Fifty a year: the outer skin of the corset flap that closes over an exoskeleton wearer's belly from the left. Datum: x left from the middle, y back from the hip axis, z height above the floor.

At the left side it is sewn to the corset's rear part between y −8 and 16, with its outer face at x 176; two belts, 38 wide, are caught in the same seam. The belts lie on the flap's outside, centred on z 1024 and 1164 at y 0, and drop 0.3 mm for each millimetre forward. Their buckles sit at x −20, y −152. From the right a second flap passes underneath and ends at x 10. Foam of 8 mm is glued inside. A belt pulls with up to 860 N and presses on the flap. It is opened for every patient and wiped after.

The belts take the pull; the flap keeps them and the buckles from cutting into the belly. It must bend each time it is opened, so it is 2 mm leather cut from sheet, with no stiffener.

It runs from the seam at y 16 round a 105 mm bend and across the front to x −70. That puts leather behind the whole buckle and overlaps the other flap by 80 mm, so no gap opens on a wider waist.

Both edges drop at the belts' own slope of 0.3. The flap is 216 mm high everywhere: 13 mm below the lower belt and 25 mm above the upper one. With level edges the lower belt would run off the flap's lower edge at the front, where it lies 45 mm deeper than at the side.

CAD program (build123d, mm):

```python
"""Belly cover."""

import math
from collections import namedtuple
from build123d import *

def polar(radius, angle):
    return radius * math.cos(math.radians(angle)), radius * math.sin(math.radians(angle))


WEB_T = 2
Band = namedtuple("Band", "sides radii start end thick")
COVER_T = 2
CORSET_X = 180
CORSET_FRONT = 150
CORSET_SEAM = 16
CORSET_SLOPE = 0.3
FLAP_X = CORSET_X - COVER_T - WEB_T
BELLY = Band([(270, CORSET_FRONT), (360, FLAP_X)], [105], -70, CORSET_SEAM, COVER_T)
FLAP_Z = (992, 1208)


def inside(band, depth, thick, **changes):
    """The layer that lies depth under a band's outer face."""
    turns = [b[0] - a[0] for a, b in zip(band.sides, band.sides[1:])]
    return band._replace(sides=[(a, d - depth) for a, d in band.sides], radii=[r - math.copysign(depth, t) for r, t in zip(band.radii, turns)], thick=thick, **changes)


Leg = namedtuple("Leg", "start normal length radius turn")


def along(leg, share):
    """The point and the normal's direction at this share of a leg."""
    if not leg.turn:
        return leg.start + Vector(polar(leg.length * share, leg.normal + 90)), leg.normal
    radius, normal = math.copysign(leg.radius, leg.turn), leg.normal + leg.turn * share
    return leg.start - Vector(polar(radius, leg.normal)) + Vector(polar(radius, normal)), normal


def legs(band):
    """The flats and bends of a band's middle surface, in turn."""
    middle = inside(band, band.thick / 2, 0)
    normal, distance = middle.sides[0]
    here, found = Vector(polar(distance, normal)) + Vector(polar(band.start, normal + 90)), []
    for (following, distance), radius in zip(middle.sides[1:], middle.radii):
        turn = following - normal
        to_corner = (distance - here.dot(Vector(polar(1, following)))) / math.sin(math.radians(turn))
        found.append(Leg(here, normal, to_corner - radius * math.tan(math.radians(abs(turn) / 2)), 0, 0))
        found.append(Leg(along(found[-1], 1)[0], normal, radius * math.radians(abs(turn)), radius, turn))
        here, normal = along(found[-1], 1)
    return found + [Leg(here, normal, band.end - here.dot(Vector(polar(1, normal + 90))), 0, 0)]


def falling(height):
    """An edge of the corset's front, which drops toward the belly."""
    return lambda y: height + CORSET_SLOPE * max(y, -CORSET_FRONT)


band = BELLY
low = falling(FLAP_Z[0])
high = falling(FLAP_Z[1])

def across(leg, share):
    point, normal = along(leg, share)
    bottom, top = low(point.Y), high(point.Y)
    return Plane((point.X, point.Y, (bottom + top) / 2), x_dir=Vector(polar(1, normal)), z_dir=Vector(polar(1, normal - 90))) * Face.make_rect(band.thick, top - bottom)

with BuildPart() as piece:
    for leg in legs(band):
        count = 8 if leg.turn else 1
        loft([across(leg, k / count) for k in range(count + 1)])

result = piece.part
```
